One half of the housing for a robot arm's end joint; 5,000 a year. It ties the motor to the connector that carries attachments.

Measure from the connector's face, z = 0, with the seam at y = 0 and this half toward +y.
- Connector: body radius 32.7; flange radius 34.2 between z = 10.2 and 12.2, with 3 mm keyways 4.5 mm off the axes.
- Attachment blades, 7.2 wide and 9.8 high, pass the edge beside x = 0 and y = 0, out to radius 35.
- Motor: axis at z = 59, 32 wide, face at y = 16, lowest point z = 20.5. A cover 19.6 wide stands out from that face to y = 19, between z = 25.5 and 47. M2 × 12 screws at x = ±13.5, z = 36.5 take 26 N each at stall.
- Other half: a 1.3 mm tongue along the seam, and 2.9 × 9.5 screws at x = ±24, z = 22, in tubes that end at y = 11.7.

A bracket swings past with its edge at z = 47, so nothing may rise above z = 46.5. At each end of its swing its corner, rounded to 8 mm, also comes beside the neck, in to x = ±22.4 and down to z = 34.5, as far as y = 12. Expect falls from desks.

The shell has to pass from a round connector to a rectangular motor within 45.5 mm. It starts at 35 mm radius, swells to 37.4 mm so that the flange fits inside the wall, and narrows to a neck 38 mm wide. The neck ends 1.5 mm below the swinging bracket, and the shoulder clears the bracket's corner by 1 mm.

ABS takes knocks, and injection moulding suits the double curve. The wall is 2.2 mm. Everything draws along y; the neck's flat sides leave the seam at 1.4° so that they release.

The motor rests on 6.6 mm bosses. Its screws enter from outside, and their heads lie in counterbores. A rib under each boss supports the motor's flange further down.

A groove takes the connector's flange. Small beads crush as the halves close and remove the play, and a wedge enters one keyway. The seam has a rebate with 0.2 mm of play for the tongue. Two 6 mm bosses with 2.3 mm pilots receive the other half's screws.

CAD program (build123d, mm):

```python
"""Upper horn shell."""

import functools
import math
from build123d import *

UPPER_AXIS = 59  # height of the motor's axis over the connector's face
WALL = 2.2
RIB = 1.3
DRAFT = 1
RIB_DRAFT = 0.6
LEAD_IN = 0.4
SKIN = 2
BLADE_W = 7.2
BLADE_TAPER = 6  # degrees, on the blade's back and outer end
BLADE_PLAY = 0.15  # each side
SLOT_H = 10.2
BACK_Z = SLOT_H + SKIN
PLATE_R = 32.5
FLANGE_R = 34.2
KEY_X, KEY_W, KEY_R = 4.5, 3, 32.9  # keyways in the flange
RETAINER_T = 1.8
SEAT_Z = BACK_Z + RETAINER_T
PILOT_D, BOSS_D, SCREW_HOLE_D, RECESS_D = 2.3, 6, 3.2, 6
UPPER_ROWS = ((0, 35, 35, 24.7, 24.7), (6.5, 36.2, 36.2, 25.6, 25.6), (13, 37.4, 37.4, 26.4, 26.4), (19.5, 37, 37.2, 26.5, 26.9),
              (26, 33.6, 34.6, 25.2, 26.6), (32.5, 27.8, 30, 22.6, 25), (39, 21.2, 24.6, 19.5, 23.1), (45.5, 19.1, 22.2, 18.3, 22))
SEAM_LAP, SEAM_PLAY = 1.3, 0.2  # the stepped lip
SEAM_DRAFT = 1.6  # the neck's flat sides leave the seam with draft
LEDGE_START, GROOVE_PLAY = 10, 0.3  # the connector's groove begins this far from the seam
CRUSH_X, CRUSH_D, CRUSH = (10, 22), 0.9, 0.1  # ribs in that groove, which the closing halves crush on the flange
UPPER_SCREW = (24, 22, 25.2)
WELL_SEAT, WELL_WALL = 10, 1.7  # the screw wells reach past the seam
PLUG_NOTCH = (22, 7)  # in the other half's neck only
FAR = 50  # a reach beyond every shell wall
SERVO_HALF = 16
SERVO_COVER_Y = 19
SERVO_COVER_W = 19.6
SERVO_HOLE_X, SERVO_HOLE_Z = 13.5, (-6.5, -14.5, -22.5, -30.5)
SERVO_SCREW_Z, SERVO_SCREW_Y, SERVO_BOSS_D = SERVO_HOLE_Z[2], 23, 6.6
M2_HOLE_D, M2_HEAD_ROOM = 2.3, 4.3
UP = (Align.CENTER, Align.CENTER, Align.MIN)
ACROSS = Plane((0, 0, 0), x_dir=(-1, 0, 0), z_dir=(0, 1, 0))  # looks along a half shell's pull; its y is the height
FACE_END = Plane((0, 0, 0.05), z_dir=(0, -math.sin(math.radians(RIB_DRAFT)), 1))  # a half shell's rim, drafted toward its crown


def slope(degrees):
    return math.tan(math.radians(degrees))


def post(d, root, tip, draft=RIB_DRAFT):
    """A drafted round post on z, d across at its tip."""
    with BuildPart() as part:
        with BuildSketch(Plane.XZ):
            Polygon((0, root), (d / 2 + abs(tip - root) * slope(draft), root), (d / 2, tip), (0, tip), align=None)
        revolve()
    return part.part


def turned(*profile):
    """A body of revolution about z from (radius, z) points."""
    with BuildPart() as part:
        with BuildSketch(Plane.XZ):
            Polygon(*profile, align=None)
        revolve()
    return part.part


def bore(d, floor, mouth, draft=RIB_DRAFT):
    """A round hole on z, d across at half its depth, with a lead-in at its mouth."""
    lead = math.copysign(LEAD_IN, mouth - floor)
    lean = (abs(mouth - floor) - LEAD_IN) / 2 * slope(draft)
    return turned((0, floor), (d / 2 - lean, floor), (d / 2 + lean, mouth - lead), (d / 2 + lean + 2 * LEAD_IN, mouth + lead), (0, mouth + lead))


def bow(start, end, lean):
    """A round arc that leaves its chord by lean (radians), as a cubic."""
    start, end = Vector(start), Vector(end)
    handle = (end - start) / (3 * math.cos(lean / 2) ** 2)
    Bezier(start, start + handle.rotate(Axis.Z, -math.degrees(lean)), end - handle.rotate(Axis.Z, math.degrees(lean)), end)


def inset_rows(rows, inset):
    """The rows of a surface that lies inset under the skin, and runs a little past both open ends."""
    moved = []
    for k, (z, a, b, x, y) in enumerate(rows):
        below, above = rows[max(k - 1, 0)], rows[min(k + 1, len(rows) - 1)]
        da, db, dx, dy = ((v - u) / (above[0] - below[0]) for u, v in zip(below[1:], above[1:]))
        side, crown = 2 * math.atan2(a - x, y), 2 * math.atan2(b - y, x)
        in_x = math.hypot(1, dx * math.cos(side) + dy * math.sin(side)) / (math.cos(side) + math.sin(side))
        in_y = math.hypot(1, dy * math.cos(crown) + dx * math.sin(crown)) / (math.cos(crown) + math.sin(crown))
        past = 0.2 * abs(inset) * ((k == len(rows) - 1) - (k == 0))
        moved.append((z + past, a - inset * math.hypot(1, da), b - inset * math.hypot(1, db), x - inset * in_x, y - inset * in_y))
    return moved


@functools.cache
def bulb(rows, inset=0.0):
    """Half a bulb, round at the face and square at the neck. It reaches past the seam, for the lip."""
    lap = SEAM_LAP + 0.2 + 0.2 * abs(inset)
    with BuildPart() as part:
        for z, a, b, x, y in inset_rows(rows, inset):
            with BuildSketch(Plane.XY.offset(z)):
                with BuildLine():
                    side = math.atan2(a - x, y + lap)
                    side -= max(0, math.radians(SEAM_DRAFT) - side / 8)
                    bow((a, -lap), (x, y), side)
                    bow((x, y), (-x, y), 2 * math.atan2(b - y, x))
                    bow((-x, y), (-a, -lap), side)
                    Line((-a, -lap), (a, -lap))
                make_face()
        loft()
    return part.part


def along_pull(shape, *places):
    """Copies of a shape drawn on z, laid along a half shell's pull at (x, height)."""
    return [Pos(x, 0, z) * ACROSS.location * shape for x, z in places]


def pair(x, z):
    return (-x, z), (x, z)


def fins(x, *profile):
    """Two drafted ribs at +x and -x, from an outline of (y, height) points."""
    tip = min(y for y, _ in profile)
    root = RIB / 2 + (FAR - tip) * slope(RIB_DRAFT)
    with BuildPart() as part:
        with BuildSketch(Plane.YZ):
            Polygon(*profile, align=None)
        extrude(amount=FAR, both=True)
        with BuildSketch():
            with Locations((-x, 0), (x, 0)):
                Polygon((-RIB / 2, tip), (RIB / 2, tip), (root, FAR), (-root, FAR), align=None)
        extrude(amount=2 * FAR, mode=Mode.INTERSECT)
    return part.part


def screw_well(grow=0.0, root=FAR):
    """The recess of a shell screw, drawn on z; grown, the tube round it."""
    return post(RECESS_D + 2 * grow, root, -WELL_SEAT - grow, DRAFT)


def rim_notch(turn):
    """Where a mating blade shows in a half shell's rim: at its crown (turn 0) or beside its seam (turn 90)."""
    foot = BLADE_W + 2 * BLADE_PLAY + slope(BLADE_TAPER)
    head = foot - (SLOT_H + 1) * slope(BLADE_TAPER)
    with BuildPart() as notch:
        with BuildSketch(Plane.XZ.rotated((0, 0, turn)).offset(-PLATE_R + 1)):
            Polygon((0, -1), (foot, -1), (head, SLOT_H), (0, SLOT_H + head * slope(3) * (turn > 0)), align=None)
        extrude(amount=-FAR)
    return notch.part


def neck_end(rows):
    """The plane in which a half shell's neck ends."""
    top, _, crown, _, _ = rows[-1]
    return Plane((0, crown, top - 0.05), z_dir=(0, -slope(RIB_DRAFT), 1))  # level but for its draft


def screw_holes(axis_z, screw, back):
    """Counterbores, wells and holes that are reached from outside a half shell."""
    servo_screws = pair(SERVO_HOLE_X, axis_z + SERVO_SCREW_Z)
    with BuildPart() as cuts:
        add(along_pull(post(M2_HEAD_ROOM, FAR, SERVO_SCREW_Y), *servo_screws))
        add(along_pull(post(M2_HOLE_D, SERVO_SCREW_Y, SERVO_HALF), *servo_screws))
        if back:
            add(along_pull(screw_well(), *pair(*screw[:2])))
            add(along_pull(post(SCREW_HOLE_D, -WELL_SEAT, -WELL_SEAT - WELL_WALL), *pair(*screw[:2])))
    return cuts.part


def crush_ribs():
    """Beads on the groove's lower ledge press the connector's flange against the upper one; two ribs across the groove centre it; a wedge keys it."""
    r, key_y = CRUSH_D / 2, KEY_R + 0.2
    with BuildPart() as ribs:
        add(fins(CRUSH_X[1], (SERVO_HALF, SLOT_H - 1), (FAR, SLOT_H - 1), (FAR, BACK_Z + 0.5), (SERVO_HALF, BACK_Z + 0.5)))
        Cylinder(FLANGE_R - CRUSH / 4, FAR, mode=Mode.SUBTRACT)
        for x in CRUSH_X:
            tip = math.sqrt((PLATE_R + 0.6) ** 2 - x ** 2)
            add(along_pull(turned((0, tip), (0.2, tip), (r, tip + 0.5), (r + 0.06, tip + 6), (0, tip + 6)), *pair(x, SLOT_H + CRUSH - r)))
        with BuildSketch(Plane.XY.offset(SLOT_H - 1)):
            with Locations((-KEY_X, key_y)):
                half = KEY_W / 2
                Polygon((0.2 - half, 0), (half - 0.2, 0), (half, 0.4), (half + 0.05, 5), (-half - 0.05, 5), (-half, 0.4), align=None)
        extrude(amount=SKIN + 2)
    return ribs.part


rows = UPPER_ROWS
axis_z = UPPER_AXIS
screw = UPPER_SCREW
back = False
inside = ()

top, screws = rows[-1][0], pair(*screw[:2])
boss_z, seat_z = axis_z + SERVO_SCREW_Z, axis_z + SERVO_HOLE_Z[3] - 1
ledge_r, taper = PLATE_R + 0.4, (FAR - PLATE_R) * slope(2 * DRAFT)
with BuildPart() as fittings:
    for near, way in ((SLOT_H - GROOVE_PLAY, -1), (BACK_Z + 0.05, 1)):  # the groove that traps the connector's flange
        add(turned((ledge_r, near), (FAR, near - way * taper), (FAR, near + way * (RIB + taper)), (ledge_r, near + way * RIB)))
    split(bisect_by=ACROSS.offset(LEDGE_START))
    add(crush_ribs())
    with BuildSketch(Plane.YZ):  # the deck that closes the neck round the servo
        Polygon((SERVO_HALF, top - 1.5), (FAR, top - 2.3), (FAR, top), (SERVO_HALF, top), align=None)
    extrude(amount=FAR, both=True)
    with BuildSketch(Plane.XY.offset(top)):
        Rectangle(SERVO_COVER_W + 0.6, 2 * SERVO_COVER_Y + 0.4)
    extrude(amount=-3, mode=Mode.SUBTRACT)
    add(along_pull(post(SERVO_BOSS_D, FAR, SERVO_HALF), *pair(SERVO_HOLE_X, boss_z)))
    add(fins(SERVO_HOLE_X, (SERVO_HALF, seat_z), (FAR, seat_z - 1), (FAR, boss_z - 1), (SERVO_HALF, boss_z - 2)))
    add(along_pull(screw_well(WELL_WALL) if back else post(BOSS_D, FAR, WELL_SEAT + WELL_WALL), *screws))
    for shape in inside:
        add(shape)
    add(bulb(rows, WALL / 4), mode=Mode.INTERSECT)
    split(bisect_by=ACROSS)
with BuildPart() as lip:  # the back half's tongue, or the front half's rebate
    play = 0 if back else SEAM_PLAY
    with Locations((0, 0, SEAT_Z + 1 - play)):
        Box(2 * FAR, 2 * (SEAM_LAP + play), top - SEAT_Z - 4 + 2 * play, align=UP)
    add(bulb(rows, WALL / 2 + SEAM_PLAY / 2 - play), mode=Mode.INTERSECT)
with BuildPart() as seam:
    Box(2 * FAR, 5, 4 * FAR, align=(Align.CENTER, Align.MAX, Align.CENTER))
    add(lip.part, mode=Mode.SUBTRACT if back else Mode.ADD)
with BuildPart() as shell:
    add(bulb(rows))
    add(bulb(rows, WALL), mode=Mode.SUBTRACT)
    add(fittings.part)
    add(seam.part, mode=Mode.SUBTRACT)
    if back:
        add(along_pull(screw_well(WELL_WALL, 3), *screws))
        with BuildSketch(ACROSS.offset(SERVO_HALF)):
            with Locations((0, top)):
                RectangleRounded(PLUG_NOTCH[0], 2 * PLUG_NOTCH[1], 1)
        extrude(amount=FAR, mode=Mode.SUBTRACT)
    else:
        add(along_pull(bore(PILOT_D, screw[2], WELL_SEAT + WELL_WALL), *screws), mode=Mode.SUBTRACT)
    add(screw_holes(axis_z, screw, back), mode=Mode.SUBTRACT)
    add([rim_notch(0), rim_notch(90)], mode=Mode.SUBTRACT)
    split(bisect_by=neck_end(rows), keep=Keep.BOTTOM)
    split(bisect_by=FACE_END)

result = shell.part
```
